- Stiff rest under the middle of a little finger, carried by a rubber spine that bends at both of its ends.
- Datum: the middle of the pad's length, on the spine's outer face.
- Spine: 9 wide, 2.3 thick, continuous. It bends up to 80 degrees at 6.1 behind the datum and up to 60 at 6.1 ahead, and needs as much free length as it can get.
- A 0.7 cable lies in the spine, 2.9 left of the middle.
- Neighbouring pads end 6.7 from the datum on each side.
- The finger is a round of 13 mm radius with its lowest line 4.0 up.
- If the pad catches, it stands a 20 N pull.
- Sweat and skin contact; yearly need 100.

If the pad were bonded along its whole length, the spine could bend only in the gaps beside it. It therefore holds by one short stud in the middle, 5 long, and the spine can lift from the rest.

The stud is 1.25 tall, with a head 3.4 wide over a 2.2 neck, so it buttons into a matching pocket in the rubber and glue only secures it. A 0.3 chamfer leads it in. The head stays 0.8 clear of the cable's 0.8-wide groove. The neck has about 7.3 mm2, so 20 N gives 2.7 MPa.

At 11 long the pad leaves 1.2 to each neighbour. Its saddle is 1.7 thick over the spine and follows the finger's round; its 3.5 corner rounds and 0.5 edge rounds face the skin. It is printed in PA12 powder, which forms saddle and undercut stud in one piece.

The model, in CadQuery:

```python
"""Little middle pad."""

import cadquery as cq

SPINE_W = 9
SPINE_THICK = 2.3
SPINE_PLAY = 0.15
STUD_W, STUD_LONG, STUD_TOP, STUD_HEAD, STUD_BARB = 3.4, 5, 1.05, 0.6, 0.6  # the pad is buttoned into the spine's skin side, and bonded
PAD_R = 11.6
PAD_CROWN = 0.8
PAD_RIM = 7.1
PAD_CORNER = 3.5
PAD_EDGE = 0.5
PAD_HOLLOW_R, PAD_HOLLOW = 13, 4
LITTLE = 11


def level(y):
    """A sketch plane at a height y, which counts toward the skin; its x runs across the spine and its y along it, which is the part's z."""
    return cq.Workplane("XZ", origin=(0, y, 0))


def stud(z0, z1):
    """A long button with a lead-in on its head; the spine's pocket has the same shape."""
    head = (
        level(STUD_TOP)
        .center(0, (z0 + z1) / 2)
        .slot2D(z1 - z0, STUD_W, 90)
        .extrude(-STUD_HEAD)
        .faces("<Y")
        .chamfer(STUD_HEAD / 2)
    )
    neck = (
        level(STUD_TOP + STUD_HEAD)
        .center(0, (z0 + z1) / 2)
        .slot2D(z1 - z0 - 2 * STUD_BARB, STUD_W - 2 * STUD_BARB, 90)
        .extrude(STUD_TOP + STUD_HEAD - SPINE_THICK)
    )
    return head.union(neck)


def middle_stud(centre):
    return stud(centre - STUD_LONG / 2, centre + STUD_LONG / 2)


def pad_side(z0, z1):
    """A pad seen from the side, with its round corners."""
    return (
        cq.Workplane("YZ")
        .center((PAD_RIM - 2 * PAD_CORNER) / 2, (z0 + z1) / 2)
        .rect(PAD_RIM + 2 * PAD_CORNER, z1 - z0)
        .extrude(PAD_R + 1, both=True)
        .edges("|X")
        .fillet(PAD_CORNER)
    )


def pad_piece(z0, z1):
    edge = SPINE_W / 2 + SPINE_PLAY
    end = cq.Workplane("XY", origin=(0, 0, z0 - 1))
    hollow = end.moveTo(0, PAD_HOLLOW + PAD_HOLLOW_R).circle(PAD_HOLLOW_R).extrude(z1 - z0 + 2)
    spine = level(0).center(0, (z0 + z1) / 2).rect(2 * edge, z1 - z0 + 2).extrude(-SPINE_THICK)
    return (
        end.moveTo(0, PAD_CROWN + PAD_R)
        .circle(PAD_R)
        .extrude(z1 - z0 + 2)
        .cut(hollow)
        .intersect(pad_side(z0, z1))
        .edges("not %LINE")
        .fillet(PAD_EDGE)
        .cut(spine)
    )


size = LITTLE

result = pad_piece(-size / 2, size / 2).union(middle_stud(0))
```
